- 120 a year.
- Carries two crushable cups on a robot's forearm, one for each end of the elbow's travel.
- Datum: the elbow's upright axis; z up from the joint face.
- Forearm's hub: round steel, 190 mm across, top at z -2, wall going down from there.
- Cups: 22 mm across, 32 mm long, each held by an M6 screw through its foot. Their axes are tangential, 110 mm from the elbow's axis at z 17.
- They meet a lug 25.4 mm thick on the upper arm at 137° either way. With the arm straight, lug and block are opposite each other.
- The upper arm's housing turns above, underside at z 36; keep 5 mm off.
- Each cup pushes with 16.5 kN when it folds, and is then replaced.

The geometry fixes where the cups' feet stand. At the stop the lug's middle is 180 - 137 = 43° from the block's. Half the lug takes 7.4° of that and the cup takes 32 mm, and what remains is the block.

So it is a piece of a ring, from 95 mm radius, which fits the hub, to 128 mm, which backs the whole cup. It is 52 mm long at the hub and 92 mm at its rim. The end faces are cut so that a cup stands square to the lug when half crushed.

At 50.8 mm thick, S355 plate is flame-cut. The block reaches from z -21 to 29.8: 19 mm of it lies against the hub for the weld, and 6 mm remains to the housing above. The force acts 28.5 mm above the weld's middle, so it tips the block with 470 N m. It also runs 36° off the seam and passes 33 mm outside the weld's middle, so it pulls the block outward with 9.6 kN and turns the loaded end away from the hub with 540 N m. The block is therefore welded all round, 142 mm in all: the worst corner bears about 640 N per mm, which is 130 MPa at a throat of 5 mm, and a weld in S355 is allowed about 250.

An M6 thread, 13 mm deep, in each end holds a cup, so a spent one comes off with one screw.

CAD program (build123d, mm):

```python
"""Elbow stop block. Its origin lies on the elbow's axis at the block's underside, so z = 0 here is z -21 from the joint face."""

from math import asin, cos, degrees, radians, sin, tan
from typing import NamedTuple
from build123d import *

UP = (0, 0, 1)
DOWN = (0, 0, -1)
BACK = (1, 0, 0)
BASE = (Align.CENTER, Align.CENTER, Align.MIN)
T25 = 25.4
T51 = 50.8
PITCH = {3: 0.5, 4: 0.7, 5: 0.8, 6: 1, 8: 1.25, 10: 1.5, 12: 1.75, 16: 2}
CLEAR = {3: 3.4, 4: 4.5, 5: 5.5, 6: 6.6, 8: 9, 10: 11, 12: 13.5}


class Holes(NamedTuple):
    """Like holes, from their mouths along one way: "cut", "drill", "ream" and "tap" go through; "blind" is tapped and "seat" reamed to a depth."""

    kind: str
    d: float
    mouths: list
    along: tuple
    depth: float
    sink: tuple = (0, 0)

    @property
    def core(self):
        """The drill that goes first."""
        if self.kind in ("tap", "blind"):
            return round(self.d - PITCH[self.d], 1)
        return round(self.d - (0.5 if self.d > 13 else 0.2), 1) if self.kind in ("ream", "seat") else self.d

    @property
    def core_depth(self):
        return self.depth + (3 * PITCH[self.d] if self.kind == "blind" else 0.5 if self.kind == "seat" else 1)


def polar(r, angle):
    return r * cos(radians(angle)), r * sin(radians(angle))


def circle(d, count, first=0):
    return [polar(d / 2, first + k * 360 / count) for k in range(count)]


def on(z, points):
    return [(x, y, z) for x, y in points]


def from_top(kind, d, points, t, depth=None, sink=(0, 0)):
    """Holes from the face z = t downward; through, if no depth is given."""
    return Holes(kind, d, on(t, points), DOWN, depth or t, sink)


def from_below(kind, d, points, z, depth, sink=(0, 0)):
    return Holes(kind, d, on(z, points), UP, depth, sink)


def radial(kind, d, r, angle, z, depth):
    return Holes(kind, d, [(*polar(r, angle), z)], (*polar(-1, angle), 0), depth)


SHOULDER_X = -555
UPPER_ARM = 755
ELBOW_X = SHOULDER_X - UPPER_ARM


class Motor(NamedTuple):
    """An AC servo with a square flange; heights count from the flange's face."""

    size: float
    flange: float
    body: float
    cap_d: float
    cap: float
    pilot_d: float
    screw_circle: float
    shaft_d: float
    adapter_d: float
    brake: float = 0

    @property
    def screws(self):
        return from_top("drill", CLEAR[8], circle(self.screw_circle, 4, 45), self.flange)

    @property
    def socket(self):
        """The face of the socket on the encoder's cap."""
        return self.cap_d / 2 + 12, self.body + self.brake + self.cap / 2


SMALL_MOTOR = Motor(100, 14, 118, 84, 41, 95, 115, 19, 140)


class Joint(NamedTuple):
    """Housing and RV reducer of one axis."""

    x: float
    z: float
    motor: Motor
    ratio: float
    d: float  # housing
    low: float
    high: float
    seat: float  # of the motor adapter
    web: float
    cup_d: float
    case_d: float  # reducer
    neck_d: float
    pilot_d: float
    output_d: float
    nose: float
    flange: tuple
    length: float
    case_circle: float
    case_screw: int
    case_count: int
    output_circle: list
    output_screw: int
    spigot_d: float

    @property
    def runout(self):
        """Where the pilot ends."""
        return min(self.length + 6, self.seat - self.web - 1)

    @property
    def case_points(self):
        return circle(self.case_circle, self.case_count, 180 / self.case_count)

    @property
    def case_screws(self):
        return from_below("drill", CLEAR[self.case_screw], self.case_points, self.flange[0], self.flange[1] - self.flange[0])

    @property
    def output_taps(self):
        return from_below("blind", self.output_screw, self.output_circle, 0, 19)

    @property
    def case_taps(self):
        return from_below("blind", self.case_screw, self.case_points, self.flange[1], 2 * self.case_screw)

    @property
    def motor_taps(self):
        return from_top("blind", 8, circle(self.motor.screw_circle, 4, 45), self.seat, 12)

    @property
    def grease_hole(self):
        return radial("tap", 6, self.d / 2, GREASE_ANGLE, self.length + 2, (self.d - self.pilot_d) / 2 + 2)


ELBOW = Joint(ELBOW_X, 2596, SMALL_MOTOR, 121, 203, 36, 159, 120, 22, 185, 183, 155, 155, 130, 5, (50, 68), 78, 169, 8, 12, circle(105, 12), 8, 60)
GREASE_ANGLE = 60


class Stop(NamedTuple):
    """A lug under the housing, which meets a crush thimble on either end of a block on the hub."""

    joint: Joint
    meets: float  # the joint's angle, either way
    angle: float  # of the lug about z
    lug: list  # its corners, as (radius, z)
    d: float  # of the thimbles
    length: float
    r: float  # of their axes
    z: float
    block_r: tuple
    block_low: float
    block_t: float

    @property
    def ends(self):
        """Where the thimbles' feet stand on the block, whose middle lies on +x; they stand square to the lug when half crushed."""
        half = 180 - self.meets - degrees(asin(T25 / 2 / (self.r - self.d / 2)))
        return [Rot(0, 0, way * half) * Location(Plane((self.r, -way * self.length, self.z - self.block_low), x_dir=BACK, z_dir=(0, way, 0))) for way in (-1, 1)]

    @property
    def taps(self):
        return [Holes("blind", 6, [tuple(end.position)], tuple(-end.z_axis.direction), 13) for end in self.ends]


ELBOW_STOP = Stop(ELBOW, 137, 237, [(97, 5), (122, 5), (122, 36), (108, 75), (101.5, 75), (101.5, 36), (97, 36)], 22, 32, 110, 17, (95, 128), -21, T51)


def bore(places, d, depth, point=False):
    with Locations(*places):
        Cylinder(d / 2, depth, align=BASE, mode=Mode.SUBTRACT)
        if point:
            with Locations((0, 0, depth)):
                Cone(d / 2, 0, d / 2 / tan(radians(59)), align=BASE, mode=Mode.SUBTRACT)


def drill(*sets):
    for holes in sets:
        places = [Location(Plane(mouth, z_dir=holes.along)) for mouth in holes.mouths]
        bore(places, holes.d, holes.depth)
        if holes.kind in ("blind", "seat"):
            bore(places, holes.core, holes.core_depth, point=True)
        if holes.sink[0]:
            bore(places, *holes.sink)


def disc(d, bore_d, t, *holes):
    with BuildPart() as part:
        with BuildSketch():
            Circle(d / 2)
            if bore_d:
                Circle(bore_d / 2, mode=Mode.SUBTRACT)
        extrude(amount=t)
        drill(*holes)
    return part.part


stop = ELBOW_STOP

inner, outer = stop.block_r
with BuildPart() as arc:
    add(disc(2 * outer, 2 * inner, stop.block_t))
    for end in stop.ends:
        split(bisect_by=Plane(end), keep=Keep.BOTTOM)
    drill(*stop.taps)

result = arc.part
```
